- In an electric cylinder the screw tries to turn the piston. Two of these, at top and bottom, hold it while it slides.
- Datum: the cylinder's axis.
- Barrel: an aluminium keyway, 14 mm wide. Its side walls run from 47 to 52 mm from the axis.
- Piston: aluminium, 93.5 mm across. Its wall has room for a seat up to 50 mm long, no deeper than 42 mm from the axis.
- Torque: 19 N m all day and 47 N m at peak, shared by the two.
- Travel: 700 mm at 250 mm/s.
- Grease comes round the piston in a groove 3 mm wide with a floor of 89 mm diameter, at the middle of the seat.
- 600 a year, and replaceable when worn.

At 19 N m each key pushes with about 193 N, 49 mm from the axis. Wear decides, so the flank should be long and the metal a bearing bronze.

The key is 46 mm long with 3.5 mm corners, which an end mill can also leave in the piston's pocket. Net of corners and grease groove, the flank bears on 36 x 4.3 mm: 1.25 MPa all day and 3.1 MPa at peak. It is 13.7 mm wide, for 0.3 mm of play in the keyway, and 9.6 mm high, so its top stays 0.4 mm off the keyway's floor.

A 3 mm groove across the middle, down to the level of the piston's groove, leads grease to both flanks and stores some. Two M4 screws, 24 mm apart, hold the key; their heads sink in 4.3 mm counterbores below the sliding top. It is milled from bar, then turned over and faced.

CAD program (build123d, mm):

```python
"""Guide key. z = 0 is its underside, 42 mm from the cylinder's axis; +Z points away from the axis, and X runs along the cylinder."""

from build123d import *

SMALL_EDGE = 0.3
CLEAR = {3: 3.4, 4: 4.5, 6: 6.6, 8: 9, 10: 11, 12: 13.5}  # ISO 273 medium
KEYWAY_W, KEYWAY_SPAN = 14, 104  # above and below in the bore
GUIDE_W = KEYWAY_W - 0.3
GUIDE_L = 46
GUIDE_R = 3.5
GUIDE_FLOOR = 42
GUIDE_H = KEYWAY_SPAN / 2 - 0.4 - GUIDE_FLOOR
GUIDE_M, GUIDE_SCREW_PITCH, GUIDE_CBORE_D, GUIDE_CBORE_H = 4, 24, 8, 4.3
LUBE_W, LUBE_D = 3, 89  # a groove round the piston and across both keys; it stands under the barrel's nipple with the rod retracted
GUIDE_HOLES = [(side * GUIDE_SCREW_PITCH / 2, 0) for side in (1, -1)]
ON_BASE = (Align.CENTER, Align.CENTER, Align.MIN)


def holes(face, places, d, depth, lead_in=0.0):
    """Flat-bottomed holes, down from a plane, in the part that is being built."""
    with Locations(face), Locations(*places):
        Cylinder(d / 2, depth, align=(Align.CENTER, Align.CENTER, Align.MAX), mode=Mode.SUBTRACT)
        if lead_in:
            Cone(d / 2, d / 2 + lead_in, lead_in, align=(Align.CENTER, Align.CENTER, Align.MAX), mode=Mode.SUBTRACT)


def front_face(z):
    return Plane.XY.offset(z)


with BuildPart() as key:
    with BuildSketch():
        RectangleRounded(GUIDE_L, GUIDE_W, GUIDE_R)
    extrude(amount=GUIDE_H)
    chamfer(key.faces().sort_by(Axis.Z)[-1].edges(), SMALL_EDGE)
    with Locations((0, 0, LUBE_D / 2 - GUIDE_FLOOR)):  # grease passes here, and stays as a store
        Box(LUBE_W, KEYWAY_W, GUIDE_H, align=ON_BASE, mode=Mode.SUBTRACT)
    holes(front_face(GUIDE_H), GUIDE_HOLES, CLEAR[GUIDE_M], GUIDE_H)
    holes(front_face(GUIDE_H), GUIDE_HOLES, GUIDE_CBORE_D, GUIDE_CBORE_H)

result = key.part
```
